This piece joins two drives in a walking robot's hip. The datum is where their axes cross: y points back, z up.

The roll drive's output faces forward at y = 92. It has a 24 mm pilot 2 mm high, eight M5 threads on a 38 mm circle, and two 4 mm dowels on the same circle. The yaw drive stands upright with its output down. Its flange seats at z = 38, with a 98 mm nose 11 mm long below and a 120 mm body above. Eight M4 screws come down through it on a 109 mm circle.

The leg below can put 270 N m about the x axis into the yaw drive, and the roll drive gives 155 N m. Below z = 20 stay behind y = 70, because the hip turns there. Dry indoor use. We need 400 a year.

The 270 N m has to turn a corner, from a level ring round the yaw drive into an upright on the roll output. I mill both from one block of 7075-T6, so no joint lies in that corner.

The upright is 18 mm thick, and 16.5 mm under the screw heads. At its upper pair of screw holes about 56 mm of width is left, so the stress is at most 270,000 / (56 × 16.5² / 6) = 106 MPa, far below yield. The ring is 11 mm thick, which gives the M4 screws enough thread. Alone it would be the weak place, so a collar rises another 10 mm round the back of the drive, and an 8.5 mm radius fills the inner corner. Shallow 12 mm spot faces cut into that radius, so that the M5 heads sit flat. At 0.5 mm deep they would let the 5 mm high heads reach y = 69.5, half a millimetre into the room where the hip turns. So they are 1.5 mm deep, which puts the heads at y = 70.5.

The upright narrows toward its rounded foot, where little load is left. The bracket is symmetric and serves both hips. It is tumbled and anodised.

The model, in build123d:

```python
"""Hip roll bracket. Carries the yaw drive on the roll drive's output. A haunch under the ring and a collar on it lead the pitch torque into the upright."""

import math
from types import SimpleNamespace as Sizes
from build123d import *

WAYS = {"+x": (0, 90, 0), "-x": (0, -90, 0), "+y": (-90, 0, 0), "-y": (90, 0, 0), "+z": (0, 0, 0), "-z": (180, 0, 0)}


def facing(way, x=0, y=0, z=0):
    """A seat at x, y, z whose own z looks that way."""
    return Location((x, y, z), WAYS[way])


FAR = 600  # a cut that runs right through
METRIC = {2: (0.4, 2.4, 3.8, 1.5), 2.5: (0.45, 2.9, 4.5, 2), 3: (0.5, 3.4, 5.5, 2.5), 4: (0.7, 4.5, 7, 3), 5: (0.8, 5.5, 8.5, 4), 6: (1, 6.6, 10, 5), 8: (1.25, 9, 13, 6)}
LEAD_IN = 0.4
PIN_PLAY = 0.02  # on the reamed hole that slips over a dowel
CODE_RING = Sizes(bore=14, rotor=17.5, outside=21, width=1.5, gap=1.5)  # gap: from the board to each ring or disc, over a chip 1 high at most
BOARD_THICKNESS = 1.6
HIP_SOCKET = Sizes(name="Hip drive socket", size=(31, 5.6, 8), way=(14, 4.2, 6), pitch=15)
HIP_BOARD = Sizes(name="Hip driver board", d=74, hole=5, circle=67, screws=4, start=0.5, leads=33, lead_way=(11.4, 3.2), tails=((2.6, -2.7), (2.6, 0), (2.6, 2.7), (1.2, 4.8)),
                  plug=HIP_SOCKET, socket=facing("-y", 0, -28, BOARD_THICKNESS + HIP_SOCKET.size[1] / 2))  # three phases of 2.5 mm2 and the thermistor's pair
OUTPUT_LIP = 5
GEAR_FLANGE = 3.5
CAP_FLANGE = 2.5
LID_HEIGHT = 9
CARRIER_FACE = 9  # the steel carrier fills the output bearing up to here


def motor(od, stack, length, gap, bore, rim, torque, rpm, grams):
    return Sizes(od=od, stack=stack, length=length, gap=gap, bore=bore, rim=rim, grams=grams, head=(length - stack) / 2,
                 name=f"frameless torque motor {od} x {stack}, bore {bore}, {torque} N m, {rpm} rpm at 48 V, with thermistor")


def planetary(**sizes):
    s = Sizes(**sizes)
    s.shoulder = OUTPUT_LIP + s.roller[2]
    s.race = (s.roller[0] + s.roller[1]) / 2
    s.between = s.shoulder + s.faces[0] + 3.5
    s.stack = s.between + 4 if s.output_ring > s.motor.bore - 12 else s.shoulder + GEAR_FLANGE + 1 + s.motor.head  # an output stage wider than the rotor lies before it
    s.end = s.stack + s.motor.stack + 2
    s.back = s.end + CAP_FLANGE
    s.thread_depth = s.shoulder + 2 - CARRIER_FACE
    s.gears_end = s.shoulder + sum(s.faces) + 6.5
    s.bearings = (s.gears_end + 1, s.gears_end + 10.5)
    s.board_seat = max(s.bearings[1] + 9, s.stack + s.motor.stack + s.motor.head + 3)
    s.code_seat = s.board_seat - CODE_RING.gap - CODE_RING.width
    s.length = s.board_seat + LID_HEIGHT
    return s


MEDIUM = planetary(name="Medium", motor=motor(100, 15, 27, 75, 62, 2.5, 2.4, 1900, (509, 177)), od=118, fin_d=120, fins=3, nose=12, nose_d=98, mount=(109, 8, 4),
                   roller=(50, 80, 13), output=(38, 8, 5), pilot=24, gear_screws=(88, 12, 3), gear_pins=(4, 4), faces=(9, 5), output_ring=50, first_ring=50,
                   dowel=(4, 20), board=HIP_BOARD, grams=(157, 113, 270, 290, 16), rating=(56, 155, 455))
ROLL_FACE, YAW_FACE = 92, 26  # the outputs of the roll and yaw drives
HIP_PLATE = 18
SPOT_FACE = 1.5  # keeps the M5 heads behind y = 70, where the hip turns
ROLL_RING = 11
ROLL_DRIVE = facing("-y", y=ROLL_FACE)
YAW_DRIVE = facing("-z", z=YAW_FACE) * Rot(Z=180)
DOWN = (Align.CENTER, Align.CENTER, Align.MAX)
CUT = Mode.SUBTRACT


def polar(radius, angle):
    return radius * math.cos(math.radians(angle)), radius * math.sin(math.radians(angle))


def bolt_circle(seat, diameter, count, start=0.0):
    return [seat * Pos(*polar(diameter / 2, (k + start) * 360 / count)) for k in range(count)]


def across(axis, at):
    """The sketch plane square to an axis: (y, z) for x, (x, z) for y, (x, y) for z."""
    return {"x": Plane.YZ.offset(at), "y": Plane.XZ.offset(-at), "z": Plane.XY.offset(at)}[axis]


def outline(*corners):
    """A closed sketch through corners (u, v) or (u, v, radius)."""
    points = [c[:2] for c in corners]
    clockwise = sum((b[0] - a[0]) * (b[1] + a[1]) for a, b in zip(points, points[1:] + points[:1])) > 0
    with BuildSketch(mode=Mode.PRIVATE) as sketch:
        Polygon(*(points[::-1] if clockwise else points), align=None)
        for u, v, radius in (c for c in corners if len(c) == 3):
            fillet(sketch.vertices().sort_by_distance((u, v, 0))[0], radius)
    return sketch.sketch


def both_sides(*corners):
    """The same for a shape that is symmetric about u = 0, from its right half."""
    return outline(*corners, *((-c[0], *c[1:]) for c in reversed(corners) if c[0]))


def disc(diameter, u=0, v=0):
    with BuildSketch(mode=Mode.PRIVATE) as sketch:
        with Locations((u, v)):
            Circle(diameter / 2)
    return sketch.sketch


def lever(a, a_diameter, b, b_diameter):
    """Two eyes and the tangents between them."""
    way = math.degrees(math.atan2(b[1] - a[1], b[0] - a[0]))
    spread = math.degrees(math.acos((a_diameter - b_diameter) / 2 / math.dist(a, b)))
    on_a, on_b = ([Vector(*c) + Vector(*polar(d / 2, way + t)) for t in (-spread, back, spread)] for c, d, back in ((a, a_diameter, 180), (b, b_diameter, 0)))
    with BuildSketch(mode=Mode.PRIVATE) as sketch:
        with BuildLine():
            ThreePointArc(*on_a)
            Line(on_a[2], on_b[2])
            ThreePointArc(*on_b)
            Line(on_b[0], on_a[0])
        make_face()
    return sketch.sketch


def slab(sketch, axis, start, end, mode=Mode.ADD):
    """Extrudes a sketch along an axis from start to end."""
    return extrude(across(axis, start) * sketch, amount=end - start, dir=[float(axis == a) for a in "xyz"], mode=mode)


def drilled(seats, diameter, depth):
    with Locations(*seats):
        Cylinder(diameter / 2, depth, align=DOWN, mode=CUT)


def bored(seats, diameter, depth):
    """A seat with its lead-in."""
    drilled(seats, diameter, depth)
    with Locations(*seats):
        Cone(diameter / 2 - LEAD_IN, diameter / 2 + LEAD_IN, 2 * LEAD_IN, align=DOWN, mode=CUT)


def tapped(seats, thread, depth, blind=True):
    drilled(seats, thread, depth)
    if blind:
        drilled(seats, thread - METRIC[thread][0], depth + 2.5 * METRIC[thread][0])


def cleared(seats, thread, depth, sunk=0):
    """Clearance holes, counterbored by sunk."""
    drilled(seats, METRIC[thread][1], depth)
    if sunk:
        drilled(seats, METRIC[thread][2] + 1, sunk)


def countersunk(seats, thread, depth):
    """For ISO 10642 heads, 2.24 d across."""
    with Locations(*seats):
        Cone(0, 1.12 * thread, 1.12 * thread, align=DOWN, mode=CUT)
    cleared(seats, thread, depth)


def front_at(depth):
    return facing("+z", z=-depth)


def rear_at(depth):
    return facing("-z", z=-depth)


def output_seats(s, drive=Pos(), lift=0):
    return bolt_circle(drive * front_at(-lift), *s.output[:2], 0.5)


def mount_seats_of(s, face):
    return bolt_circle(face, *s.mount[:2])


def clock_seats(s, face):
    return bolt_circle(face, s.output[0], 2)


def takes_output(s, drive, thickness, flush=False):
    """The pilot bore, dowel holes and screw holes of a plate on a drive's output."""
    bored([drive * rear_at(0)], s.pilot, thickness)
    drilled(clock_seats(s, drive * rear_at(0)), s.dowel[0] + PIN_PLAY, thickness)
    (countersunk if flush else cleared)(output_seats(s, drive, thickness), s.output[2], thickness)


top, front, half = YAW_FACE + MEDIUM.nose, ROLL_FACE - HIP_PLATE, 44
under = top - ROLL_RING
with BuildPart() as bracket:
    slab(outline((-FAR, under), (front, under, 8.5), (front, -FAR), (ROLL_FACE, -FAR), (ROLL_FACE, top + 10), (36, top + 10), (36, top), (-FAR, top)), "x", -FAR, FAR)
    slab(lever((0, 0), MEDIUM.fin_d + 2, (0, ROLL_FACE), 2 * half), "z", -FAR, FAR, Mode.INTERSECT)
    slab(both_sides((70, top + 12), (70, under), (35, under, 7), (26, -28, 24)), "y", -FAR, FAR, Mode.INTERSECT)
    slab(disc(MEDIUM.fin_d + 3), "z", top, FAR, CUT)
    bored([facing("+z", z=top)], MEDIUM.nose_d, ROLL_RING)
    tapped(mount_seats_of(MEDIUM, YAW_DRIVE * rear_at(MEDIUM.nose)), MEDIUM.mount[2], ROLL_RING, blind=False)
    takes_output(MEDIUM, ROLL_DRIVE, HIP_PLATE)
    drilled([seat * Pos(Z=3) for seat in output_seats(MEDIUM, ROLL_DRIVE, HIP_PLATE)], 12, 3 + SPOT_FACE)

result = bracket.part
```
